Housing for the strain wave gear in a robot's elbow. It stays fixed to the upper arm's cheek and carries the bearing on which the elbow turns.

- Datum: the cheek's seat, z = 0, positive toward the elbow.
- Cheek: seat 94 mm across, bore 74 H7, 9 mm thick, sixteen M4 threads on an 83 mm circle.
- Gear ring: 85 mm outside, inner face at z = −7, held by sixteen M4 screws on a 75 mm circle; it must be centred.
- The gear's turning cup needs a 66 mm bore.
- Crossed roller bearing 70 × 86 × 8, z = 12.5 to 20.5; its inner ring must slide on without force.
- A lock ring with an M67 × 1 male thread, z = 15.6 to 19, clamps that ring from the far end.
- Loads: 175 N m peak torque, about 2 kN radially.
- Greased inside.
- 200 a year.

Between the 70 mm bearing and the M67 thread only 1.5 mm of wall is left. That calls for steel, which also expands with the bearing's ring. C45 hollow bar is turned and threaded; pilot and journal are then ground.

From the cheek inward, a 73.96 mm pilot runs on to z = 12.5, where it forms a 2 mm shoulder for the bearing. The journal is 69.98 mm, so that the ring slides on. It ends at z = 20.2, 0.3 mm short of the ring's back face, so the lock ring presses on the bearing and not on the housing.

The flange is 93 mm across and 7 mm thick. Its own M4 heads are sunk 0.2 mm below the gear ring's face, and the gear ring's threads lie halfway between them, right through the flange. They also notch the pilot, up to 1.5 mm deep over its first 4 mm, so they are cut before it is ground; the other 5 mm in the cheek stay whole and centre it. Each cheek screw must hold 175 / (16 × 0.0415) = 264 N by friction, or 1.8 kN of clamping at 0.15. A rim 2.5 mm high centres the gear ring.

The part in FreeCAD (millimetres):

```python
"""J3 gear housing."""

import math
import FreeCAD as App
import Part
from FreeCAD import Vector

PLAY = 0.04
JOURNAL_SLIDE = 0.02  # off a gear housing's journal (g5): it slides into the output bearing, so that no press force passes the rollers, and the lock ring clamps it
FORK_GAP, FORK_WALL = 2, 9  # between a hub and its cheeks; the cheek under a reducer


def polar(r, angle):
    return r * math.cos(math.radians(angle)), r * math.sin(math.radians(angle))


def ring_of(d, count, first=None):
    """Evenly spaced spots on a circle; by default they straddle the axes."""
    return [polar(d / 2, (180 / count if first is None else first) + 360 * k / count) for k in range(count)]


PITCH_OF = {3: 0.5, 4: 0.7, 5: 0.8, 6: 1, 8: 1.25}
CLEAR = {3: 3.4, 4: 4.5, 5: 5.5, 6: 6.6, 8: 9, 10: 11}
SINK = {3: 6, 4: 8, 5: 10}

# the cup
cup_outside, cup_reach, cup_room = 85, 24, 66
cup_bolts = (75, 16, 4)  # across, count, thread
DIAPHRAGM = 2.4

# the gear
flange, thick, pilot_size = 93, 7, 74
bolts = (83, 16, 4, 0)  # across, count, thread, and the first one's angle
bearing = (70, 86, 8)
lock = (67, 1, 3)
GEAR_RIM = 2.5
RING_LIP = 1.5
LOCK_LENGTH = 6.4
LOCK_FLANGE = 1.5
LOCK_NIP = 0.3
DIAPHRAGM_ROOM = 1
DRILL_POINT = 140


def spun(profile):
    """The solid of a half section (r, z) about z."""
    points = [Vector(r, 0, z) for r, z in profile + profile[:1]]
    return Part.Face(Part.makePolygon(points)).revolve(Vector(0, 0, 0), Vector(0, 0, 1), 360)


def drilled(at, spots, d, depth, above=1):
    """Cylinders up into a face that looks down."""
    return [Part.makeCylinder(d / 2, above + depth, Vector(x, y, at - above)) for x, y in spots]


def tapped(at, spots, thread, depth, above=1):
    """Threads up into a face that looks down, with their core holes."""
    r = thread / 2
    core, full = r - PITCH_OF[thread] / 2, depth + 3 * PITCH_OF[thread]
    tip = core / math.tan(math.radians(DRILL_POINT / 2))
    tool = spun([(0, -above), (r, -above), (r, depth), (core, depth), (core, full), (0, full + tip)])
    return [tool.translated(Vector(x, y, at)) for x, y in spots]


def broken(profile, size):
    """An anticlockwise half section with its outer corners chamfered."""
    out = []
    for before, here, after in zip(profile[-1:] + profile, profile, profile[1:] + profile[:1]):
        corner = Vector(*here)
        a, b = corner - Vector(*before), Vector(*after) - corner
        cut = min(size, a.Length / 3, b.Length / 3)
        a.normalize()
        b.normalize()
        if a.cross(b).z > 0.99:
            out += [(p.x, p.y) for p in (corner - a * cut, corner + b * cut)]
        else:
            out.append(here)
    return out


# where the output bearing begins along its gear
start = FORK_WALL + FORK_GAP + RING_LIP

# the room for the lock ring, behind the cup's diaphragm
lock_start = cup_reach - thick - DIAPHRAGM + DIAPHRAGM_ROOM
end = lock_start + LOCK_LENGTH - LOCK_FLANGE - LOCK_NIP
run_out = lock_start - lock[1]  # the thread runs out in the bore

# z = 0 is its seat on the cheek, and the elbow lies toward +z. Its rim centres the circular spline,
# and its end carries the output bearing (g5) and the lock ring.
bore, rim = cup_room / 2, (cup_outside + PLAY / 2) / 2
pilot, journal = (pilot_size - PLAY) / 2, (bearing[0] - JOURNAL_SLIDE) / 2
profile = broken([
    (bore, -thick), (rim, -thick), (rim, -thick - GEAR_RIM), (flange / 2, -thick - GEAR_RIM),
    (flange / 2, 0), (pilot, 0), (pilot, start), (journal, start), (journal, end), (bore, end),
], 0.3)
profile = [*profile[:-2], (lock[0] / 2, end), (lock[0] / 2, run_out), (bore, run_out)]
housing = spun(profile)

# Under the heads of the housing's own screws, which are sunk below the circular spline.
thread = bolts[2]
seat = max(thread + 0.2 - thick, -3)
spots = ring_of(bolts[0], bolts[1], bolts[3])
blind = thick - 3 * PITCH_OF[thread] - 1  # where the flange is thick enough for it

counterbores = drilled(seat, spots, SINK[thread], 0, above=thread + GEAR_RIM + 1)
bolt_holes = drilled(seat, spots, CLEAR[thread], 0.5 - seat)
spline_threads = tapped(-thick, ring_of(*cup_bolts[:2]), cup_bolts[2], blind if blind >= 1.5 * thread else thick + 1.5)

# seats first, then holes
housing = housing.cut(counterbores)
result = housing.cut(bolt_holes + spline_threads)
Part.show(result)
```
